Service staff reach a site robot's electrics through an opening in its side panel, and this closes it. 200 a year.

Positions run forward and up from the opening's lower rear corner.
- The opening is 796 mm long and 471 mm high at the rear. Its front edge is 241 mm high; from there the top rises at 33° until it meets the level top edge 441 mm forward. Corners are rounded R8.
- The panel is 2 mm sheet, and the outsides must lie flush.
- Behind the lowest 33 mm of the opening, along its whole length, the robot's frame lies against the panel's back.
- Two surface hinges stand on the rear edge, 83 and 383 mm up. Each takes two M4 screws, 14 mm forward and 16 mm above and below its middle.
- A quarter-turn latch with a 22 mm barrel sits 325 mm forward and 441 mm up; its cam grips behind the panel.
- It must open 110° without touching, in rain and dust.

A flat blank of 2 mm DC01 does the job. With the same thickness as the panel, its outside lies flush while the latch's cam meets the panel's back at the right depth. It is cut by laser, its edges are broken and it is powder coated.

The outline is the opening's, drawn in by 1.5 mm all round. The corner radius shrinks with it to 6.5 mm, so the gap stays even round the corners. That leaves room for the coating and for setting the hinges.

The area is about 0.33 m², so the door weighs 5.2 kg, light for two hinges 300 mm apart. The four hinge screws go into M4 clinch nuts pressed into 5.4 mm holes, because 2 mm of sheet holds fewer than three turns of an M4 thread. The latch's hole is 22.3 mm.

A folded rim would stiffen the sheet, and a single latch leaves the lower front corner to the sheet's own stiffness. But along the foot a rim would run into the frame right behind it. The frame also keeps the foot from being pushed in, and nothing leans on the door, so it stays flat.

The model, in CadQuery:

```python
"""Near door, drawn where it sits along the robot: x runs rearward and z up, and the opening's lower rear corner is at x = 1020, z = 397. The outside is at y = -2."""

import math
import cadquery as cq


def cos(degrees):
    return math.cos(math.radians(degrees))


def tan(degrees):
    return math.tan(math.radians(degrees))


CLINCH_HOLE = 5.4  # for an M4 self-clinching nut
SHEET = 2
MAGAZINE_SLOPE = 33
MAGAZINE_FOOT = (-65, 500)
DOOR_BOTTOM = 397
DOOR_TOP = 868
DOOR_REAR = 1020
DOOR_RIM = 42
DOOR_GAP = 1.5
DOOR_NEAR_FRONT = 224
DOOR_LATCH = (695, 838)
DOOR_LATCH_D = 22
DOOR_HINGE_ZS = (480, 780)
DOOR_HINGE_HOLES = (14, 16)


def slope_z(x, under):
    """The height at x of a plane that lies so far under the 33 degree slope through MAGAZINE_FOOT, measured square to it."""
    return MAGAZINE_FOOT[1] + (x - MAGAZINE_FOOT[0]) * tan(MAGAZINE_SLOPE) - under / cos(MAGAZINE_SLOPE)


def door_outline(front, inset=0.0):
    top, rim = DOOR_TOP - inset, DOOR_RIM + inset
    knee = MAGAZINE_FOOT[0] + (top - slope_z(MAGAZINE_FOOT[0], rim)) / tan(MAGAZINE_SLOPE)
    return [
        (front + inset, DOOR_BOTTOM + inset),
        (DOOR_REAR - inset, DOOR_BOTTOM + inset),
        (DOOR_REAR - inset, top),
        (knee, top),
        (front + inset, slope_z(front + inset, rim)),
    ]


def hinge_screws(side):
    x = DOOR_REAR + side * DOOR_HINGE_HOLES[0]
    return [(x, z + dz) for z in DOOR_HINGE_ZS for dz in (-DOOR_HINGE_HOLES[1], DOOR_HINGE_HOLES[1])]


result = (
    cq.Workplane("XZ")
    .polyline(door_outline(DOOR_NEAR_FRONT, DOOR_GAP))
    .close()
    .extrude(SHEET)
    .edges("|Y")
    .fillet(8 - DOOR_GAP)
    .copyWorkplane(cq.Workplane("XZ", origin=(0, -SHEET, 0)))
    .pushPoints(hinge_screws(-1))
    .hole(CLINCH_HOLE)
    .pushPoints([DOOR_LATCH])
    .hole(DOOR_LATCH_D + 0.3)
)
```
